A small wiper clears the camera window of a patrol robot. This part joins the wiper's arm to the servo's shaft. Heights are from the front of the glass.

- Shaft: 3 mm, standing out to 8 mm, with a flat 1 mm from its axis that starts at 1 mm.
- Arm: a strip of spring steel, 6 mm wide and 0.3 thick. Its underside must lie at 10.5 mm. Two M2 × 5 screws hold it, 4.2 mm to each side of the shaft, in line with the arm.
- The servo gives at most 0.18 N m. The blade presses on the glass with 0.9 N, 35 mm from the shaft.
- The part must not touch the glass.
- Arm and hub come off separately, with hand tools, when a blade is changed.
- Rain, dust and cleaning agents; 200 a year.

With the arm at 10.5 mm and 1 mm of air over the glass, the hub is 9.5 mm high. The shaft has no shoulder to hold it at that height: with a bore right through, it could slide the 1 mm down on to the glass until the set screw is tight, and the arm would lie 1 mm too low. So the bore is blind, and its flat bottom, 7 mm above the hub's lower face, rests on the shaft's end: 8 - 7 = 1 mm of air. The fitter pushes the hub down until it stops, and then tightens the set screw. The rest is a matter of fitting three threads round a 3 mm bore.

A diameter of 13 mm leaves 1.3 mm outside the M2 threads and 1.7 mm between them and the bore. They are 5.5 mm deep for screws that enter 4.7 mm. An M3 set screw comes in from the side, at right angles to the M2 pair so that the holes do not meet, and bears on the shaft's flat 3.5 mm above the hub's lower face. At 0.18 N m the flat takes about 180 N, and each M2 screw 0.18 / 0.0084 = 21 N.

These loads are small, so 6061 aluminium will do; it is anodised against rain and cleaning agents. The hub is turned and parted off from bar, with a small chamfer at the bore's mouth to start it on the shaft. It is bored from its lower end; the pip that parting leaves on the upper face is then faced off, as the arm lies there.

The part in FreeCAD (millimetres):

```python
"""Wiper hub. The front of the glass lies at z = BEZEL_T, and the arm runs along X."""

import FreeCAD as App
import Part
from FreeCAD import Vector

BEZEL_T = 8
WIPER_HUB_D = 13
WIPER_HUB_H = 9.5
WIPER_SHAFT_H = 8  # the shaft's end above the glass; the blind bore rests on it
LEAF_HOLES = [(-4.2, 0), (4.2, 0)]
Z = Vector(0, 0, 1)
THREAD = {2: (0.4, 1.6), 3: (0.5, 2.5), 4: (0.7, 3.3), 5: (0.8, 4.2), 6: (1, 5), 8: (1.25, 6.8), 10: (1.5, 8.5)}  # pitch, tap drill


def level(spots, z, way=Z):
    return [(Vector(x, y, z), way) for x, y in spots]


def turned(profile):
    """Revolves (radius, z) about Z."""
    points = [Vector(r, 0, z) for r, z in profile]
    face = Part.Face(Part.makePolygon(points + points[:1]))
    return face.revolve(Vector(0, 0, 0), Z, 360)


def drill(shape, d, depth, places, start=-1):
    """Holes down against the way of each place."""
    return shape.cut([Part.makeCylinder(d / 2, depth - start, origin - way * depth, way) for origin, way in places])


def blind_thread(shape, size, length, places):
    pitch, core = THREAD[size]
    shape = drill(shape, size, length, places)
    return drill(shape, core, length + 2 * pitch, places)


WIPER_SET, LEAF_Z = (Vector(0, -WIPER_HUB_D / 2, BEZEL_T + 4.5), Vector(0, -1, 0)), BEZEL_T + 1 + WIPER_HUB_H

hub = turned([
    (1.8, BEZEL_T + 1),
    (WIPER_HUB_D / 2, BEZEL_T + 1),
    (WIPER_HUB_D / 2, LEAF_Z),
    (0, LEAF_Z),
    (0, BEZEL_T + WIPER_SHAFT_H),
    (1.5, BEZEL_T + WIPER_SHAFT_H),
    (1.5, BEZEL_T + 1.3),
])
hub = drill(hub, 3, WIPER_HUB_D / 2, [WIPER_SET])
hub = blind_thread(hub, 2, 5.5, level(LEAF_HOLES, LEAF_Z))

result = hub
Part.show(result)
```
